One housing covers the gears of each rear wheel on a robot mower and carries the wheel's outer bearing. 40,000 a year; mud and water jets outside, grease inside.

Datum: axle axis, x to the mower's rear, z outward from the foam gasket's face. The pad on the chassis spans x −128 to 38, y ±33. Seven bosses for 3.5 mm screws end at z 11: (−120, 0) and (−120, −92, 30; ±25). The axle takes a 12 x 28 x 8 bearing at z 16 to 24 and a 12 x 22 x 7 seal at z 26 to 33. Gears run at z 6 to 14: 52.5 mm across at x 0 and −50, 25 mm at x −86. The middle one's 6 mm pin ends at z 18. An inner plate, z 0 to 3, carries the second axle bearing. It has 2.9 mm screws at (−109, ±12) and (−25, ±22.5), and 4 mm dowels at (20, ±24). The wheel turns just outside, from z 22.5 on; a 38 mm hole in its inner side, round the axle, is free to z 38.

Worst loads: 93 N on the wheel at z 44, 240 N on the axle's gear, 480 N on the pin.

The wheel hangs outside its bearing: with the inner bearing at about z 0, 93 N at z 44 becomes some 200 N at z 20, and the gear adds about 120 N. That is at most 1.5 MPa on the 28 mm seat, so a plastic housing will do if the seat is true. I mould it in glass-filled nylon with 3 mm walls, then bore the bearing's seat to 27.92 mm for a press fit and ream the dowel holes. Both bearings thus line up through the two dowels.

The body is a 20 mm deep box on the pad's outline. A tower rises from it to z 33.5 and holds bearing and seal on one axis. The pin's end sits 3.7 mm deep in a boss; its share of the load, about 260 N, presses there with 12 MPa.

The seven screw heads sit in sunk pockets at z 14, directly over the bosses, each with a seat for an O-ring, so that no water follows the screws.

CAD program (CadQuery, mm):

```python
"""Gear case."""

import math
import cadquery as cq

WALL = 3
COVE = WALL / 2
CLEAR = 3.9
SMALL_BOSS_D = 5.8
SMALL_PILOT = 2.3
BOSS_DRAFT = 0.6
GRIP = 0.04
SIDES = (1, -1)
CASE_FRONT = -128
CASE_REAR = 38
CASE_HALF = 33
CASE_H = 20
CASE_SEAT = 11
CASE_SCREWS = [(-120, 0), *((x, s * 25) for x in (-120, -92, 30) for s in SIDES)]
CASE_LUGS = (-92, 2)
SCREW_SEAL = 0.78
MODULE = 1.25
IDLER_TEETH = 40
GEAR_TEETH = 40
GEAR_Z = 6
GEAR_W = 8
IDLER_AT = -MODULE * (GEAR_TEETH + IDLER_TEETH) / 2
PLATE_SCREWS = [(x, s * y) for x, y in ((-109, 12), (IDLER_AT / 2, 22.5)) for s in SIDES]
DOWELS, DOWEL_D, DOWEL_L = [(20, s * 24) for s in SIDES], 4, 10  # they line up the axle's two bearing seats
AXLE_BEARING = 16
SEAL_Z = 26


def tan(degrees):
    return math.tan(math.radians(degrees))


def peg(points, z0, z1, d0, d1=None):
    """Cylinders or cones that are d0 across at height z0 and d1 at z1 above it."""
    if d1 is None:
        solid = cq.Solid.makeCylinder(d0 / 2, z1 - z0)
    else:
        solid = cq.Solid.makeCone(d0 / 2, d1 / 2, z1 - z0)
    return cq.Workplane("XY", origin=(0, 0, z0)).pushPoints(points).eachpoint(solid, True)


def boss(points, root, tip, d):
    """Drafted bosses, or cored holes, that are d across at their tip and widen up to their root."""
    return peg(points, tip, root, d, d + 2 * (root - tip) * tan(BOSS_DRAFT))


def pilot(points, mouth, floor, d):
    """Cored holes for thread-forming screws."""
    return peg(points, mouth, floor, d, d - 2 * (floor - mouth) * tan(BOSS_DRAFT))


def drafted(w, l, r, x, z0, z1, draft=1.0, inset=0.0):
    """A rounded rectangle at z0, moved inward by inset, drawn to z1 and narrowing on the way by draft."""

    def section(z, inset):
        sketch = cq.Sketch().rect(w - 2 * inset, l - 2 * inset).vertices().fillet(r - inset)
        return sketch.moved(cq.Location(cq.Vector(x, 0, z)))

    top = section(z1, inset + (z1 - z0) * tan(draft))
    return cq.Workplane("XY").placeSketch(section(z0, inset), top).loft(ruled=True)


def turned(profile):
    """A solid of revolution about z from points (radius, z)."""
    return cq.Workplane("XZ").polyline(profile).close().revolve()


def case_form(t):
    """The gear case as one solid, t inside its skin."""
    body = drafted(CASE_REAR - CASE_FRONT, 2 * CASE_HALF, 8, (CASE_FRONT + CASE_REAR) / 2, -t, CASE_H - t, 1, t)
    if t:
        body = body.faces(">Z").edges().fillet(t / 2)
    return (
        body
        .cut(boss(CASE_SCREWS, CASE_H + 1, CASE_SEAT + WALL - t, 7.8 + 1.5 * t))
        .cut(drafted(34, 34, 6, -95, CASE_H - 0.8 - t, CASE_H + 1, -2, -t))
    )


gears_top = GEAR_Z + GEAR_W
lugs = (
    cq.Workplane("XY")
    .pushPoints([(x, s * CASE_HALF) for x in CASE_LUGS for s in SIDES])
    .eachpoint(drafted(8, 2.4, 0.8, 0, 0, 13).val(), True)
)
barrel = turned([
    (0, AXLE_BEARING), (17, AXLE_BEARING), (17.1, CASE_H), (16.9, SEAL_Z - 0.5),
    (14.1, SEAL_Z + 1.5), (13.9, SEAL_Z + 7.5), (0, SEAL_Z + 7.5),
])
# seats of a 6001 bearing and a 12 x 22 x 7 seal
seats = turned([
    (0, AXLE_BEARING), (14.5, AXLE_BEARING), (14 - GRIP, AXLE_BEARING + 0.5), (14 - GRIP, AXLE_BEARING + 8),
    (12, AXLE_BEARING + 8), (12, AXLE_BEARING + 8.5), (9.5, AXLE_BEARING + 8.5), (9.5, SEAL_Z),
    (11, SEAL_Z), (11, SEAL_Z + 7), (11.3, SEAL_Z + 7.5), (0, SEAL_Z + 7.5),
])

case = (
    case_form(0)
    .cut(case_form(WALL))
    .union(boss(PLATE_SCREWS, CASE_H - 2, WALL, SMALL_BOSS_D))
    .union(boss(DOWELS, CASE_H - 2, WALL, 2 * DOWEL_D))
    .union(lugs)
    .union(boss([(IDLER_AT, 0)], CASE_H - 2, gears_top + 0.3, 11))
    .union(barrel)
)

# cove where the barrel meets the top of the case
case = case.edges("%CIRCLE").filter(lambda e: abs(e.radius() - 17.1) < 0.01).fillet(COVE)

case = (
    case
    .cut(seats)
    .cut(peg([(IDLER_AT, 0)], gears_top, 18.2, 6.1))
    .cut(pilot(PLATE_SCREWS, WALL, CASE_H - WALL, SMALL_PILOT))
    .cut(peg(DOWELS, WALL, DOWEL_L, DOWEL_D - 0.03))
    .cut(pilot(DOWELS, WALL, CASE_H - WALL, DOWEL_D - 0.3))
    .cut(peg(CASE_SCREWS, CASE_SEAT - 1, CASE_H, CLEAR))
    .cut(peg(CASE_SCREWS, CASE_SEAT + WALL - SCREW_SEAL, CASE_H, 5.9))  # seats of the O-rings under the heads
)

result = case
```
